One shaft carries everything that turns at 6,500 rpm in a servo motor: measured rearward from the shoulder for a gear cam, a seal lip runs on 12 mm diameter between 0.7 and 5.7 mm, a 15 mm bore bearing 7 mm wide starts at 8.2 mm, a bonded magnet rotor of 20 mm bore fills 21.7 to 58.7 mm, and a 12 mm bore bearing 6 mm wide starts at 69.7 mm. A keyed brake hub of 8 mm bore follows from 75.7 to 99.2 mm, then an encoder hub of 6 mm bore, 8.5 mm deep, whose M3 screw must clamp both hubs and the bearing's inner ring together; ahead of the shoulder sits the keyed cam, 8 mm bore and 8.9 mm long, drawn up by an M3 screw through a washer with a 1 mm spigot. Peak torque is 1.3 Nm, the brake holds 0.9 Nm, and 1,200 shafts are needed a year.

Strength is no difficulty: below the cam's keyseat 6.8 mm of depth remain, and a round bar of that size with the M3 thread in it would see 16 × 1,300 × 6.8 / (π × (6.8⁴ − 3⁴)) = 22 MPa. The seats set the diameters. The shaft is turned from tempered 42CrMo4, with the seal track hardened and the seats ground.

Diameters rise from the front to a 22 mm collar behind the magnet rotor and fall again behind it, so every piece slides on from its own end. The rotor seat is 19.96 mm, which leaves room for adhesive, and the collar stops the rotor.

The rear bearing's seat ends 0.5 mm inside the bearing, and the brake hub's seat ends 0.5 mm inside that hub. The end screw therefore draws both hubs and the bearing's inner ring against the 15 mm neck ahead of them, and no step behind it stops them.

The front end stops 0.3 mm short of the washer's spigot for the same reason. Both keyseats are 1.2 mm deep, which leaves 1.3 mm to the M3 thread in the front end.

The part in CadQuery (millimetres):

```python
"""Rotor shaft."""

import cadquery as cq

PITCH = {2.5: 0.45, 3: 0.5, 4: 0.7, 5: 0.8, 6: 1}  # ISO metric coarse
m3_deep = 6.5  # blind M3 threads
slip = 0.02  # comes off the diameter of the brake hub's seat; twice this off the magnet rotor's, half of it off the encoder hub's
tight = 0.005  # k5 on the journals of the ball bearings
race_z = 9.5
output_l = 13.5
rear_ring_l = 7
spline_z = race_z + rear_ring_l
nose_l = 5.5
pilot_l = 6
flange_t = 10
flange_front = nose_l + pilot_l
flange_rear = flange_front + flange_t
spline_l = flange_rear + 3
cup_l = spline_z + spline_l - output_l
flex_w, flex_sunk = 8, 1  # the wave generator's bearing, and how far it stands below the rim
ball_row = cup_l - flex_sunk - flex_w / 2
stub_d = 8
stub_grip = 0.01
key_w = 2
key_l = 6
keyseat_deep = 1.2
cam_rim_t = 0.8
oval_l = flex_w + 0.1
cam_l = oval_l + cam_rim_t
washer_spigot_l = 1
flex_z = output_l + ball_row - flex_w / 2
shaft_z = flex_z + flex_w + cam_rim_t
front_bearing, rear_bearing, shaft_seal = (15, 28, 7), (12, 24, 6), (12, 25, 5)
spring_room = 1.5
front_shield_z = spline_z + flange_rear
plate_t = 6
shield_socket = 3.5
shield_web_t = 1
spring_seat = shield_socket + shaft_seal[2] + shield_web_t
front_seat = spring_seat + spring_room
housing_z, housing_l = front_shield_z + plate_t, 80.5
stator_stop = 55
stack_l = 36
end_turns = 5
star_ring_t = 1.5
rotor_bore = 20
rotor_l = stack_l + 1
stator_z = housing_z + stator_stop - stack_l
rotor_z = stator_z + (stack_l - rotor_l) / 2
winding_end = stator_z + stack_l + end_turns + star_ring_t
live_gap = 3  # the least air between the winding and housing, shields or bearing cap: IEC 61800-5-1, 4 kV impulse
cap_z = winding_end + live_gap
cap_t = 2.5
cap_recess = 0.5
rear_bearing_z = cap_z + cap_t - cap_recess
rear_shield_z = housing_z + housing_l
rear_web_t = 1.5
rear_shoulder = rear_bearing_z + rear_bearing[2] - rear_shield_z
brake_seat = rear_shoulder + rear_web_t
brake_l = 22
brake_z = rear_shield_z + brake_seat
brake_hub_z = rear_shield_z + rear_shoulder
carrier_z = brake_z + brake_l
end_d = 6
end_l = 8
clamp_gap = 0.5
shaft_front = -cam_l + washer_spigot_l + 0.3
front_journal = front_shield_z + front_seat - shaft_z
rotor_from, rear_journal = rotor_z - shaft_z, rear_bearing_z - shaft_z
track_to, hub_seat_from, end_from = front_journal - 1, brake_hub_z - clamp_gap - shaft_z, carrier_z - clamp_gap - shaft_z
collar_d, collar_t, front_neck_d, rear_neck_d = 22, 3, 18, 15
collar_to = rotor_from + rotor_l + collar_t
shaft_rear = carrier_z + end_l - shaft_z
keyseats = (shaft_front / 2, hub_seat_from + key_l)
# diameter, z and, where the corner is cut, its chamfer
shaft_outside = [(stub_d + stub_grip, shaft_front, 0.4), (stub_d + stub_grip, 0), (shaft_seal[0], 0, 0.6), (shaft_seal[0], track_to),
                 (front_bearing[0] + tight, track_to, 0.4), (front_bearing[0] + tight, front_journal + front_bearing[2]),
                 (front_neck_d, front_journal + front_bearing[2], 0.3), (front_neck_d, rotor_from), (rotor_bore - 2 * slip, rotor_from, 0.5),
                 (rotor_bore - 2 * slip, rotor_from + rotor_l), (collar_d, rotor_from + rotor_l), (collar_d, collar_to, 0.3),
                 (rear_neck_d, collar_to), (rear_neck_d, rear_journal, 0.3), (rear_bearing[0] + tight, rear_journal),
                 (rear_bearing[0] + tight, hub_seat_from, 0.4), (stub_d - slip, hub_seat_from), (stub_d - slip, end_from, 0.4),
                 (end_d - slip / 2, end_from), (end_d - slip / 2, shaft_rear, 0.3)]


def cornered(points):
    """A closed outline with its corners cut."""
    flat = [cq.Vector(d / 2, z) for d, z, *_ in points]
    ends = []
    for k, point in enumerate(points):
        if len(point) == 2:
            ends.append(flat[k])
            continue
        for neighbour in (flat[k - 1], flat[(k + 1) % len(flat)]):
            ends.append(flat[k] + (neighbour - flat[k]).normalized() * point[2])
    return [(p.x, p.y) for p in ends]


def core(d):
    """The tap drill of a metric thread."""
    return d - PITCH[d]


def drilled(d, deep):
    """How deep the tap drill goes for a blind thread."""
    return deep + 2 * PITCH[d]


def blind_thread(body, end, d, deep):
    body = body.faces(end).workplane(origin=(0, 0, 0)).hole(d, deep)
    return body.faces(end).workplane(origin=(0, 0, 0)).hole(core(d), drilled(d, deep))


shaft = (
    cq.Workplane("XZ")
    .polyline(cornered([(0, shaft_front), *shaft_outside, (0, shaft_rear)]))
    .close()
    .revolve(360, (0, 0, 0), (0, 1, 0))
)
shaft = (
    shaft.edges("%CIRCLE")
    .filter(lambda e: abs(e.Center().z - collar_to) < 0.01 and abs(e.radius() - rear_neck_d / 2) < 0.01)
    .fillet(1)
)

keyseat_cuts = (
    cq.Workplane("YZ", origin=(stub_d / 2 - keyseat_deep, 0, 0))
    .pushPoints([(0, z) for z in keyseats])
    .slot2D(key_l, key_w, 90)
    .extrude(key_w)
)
shaft = shaft.cut(keyseat_cuts)

for end in ("<Z", ">Z"):
    shaft = blind_thread(shaft, end, 3, m3_deep)

result = shaft
```
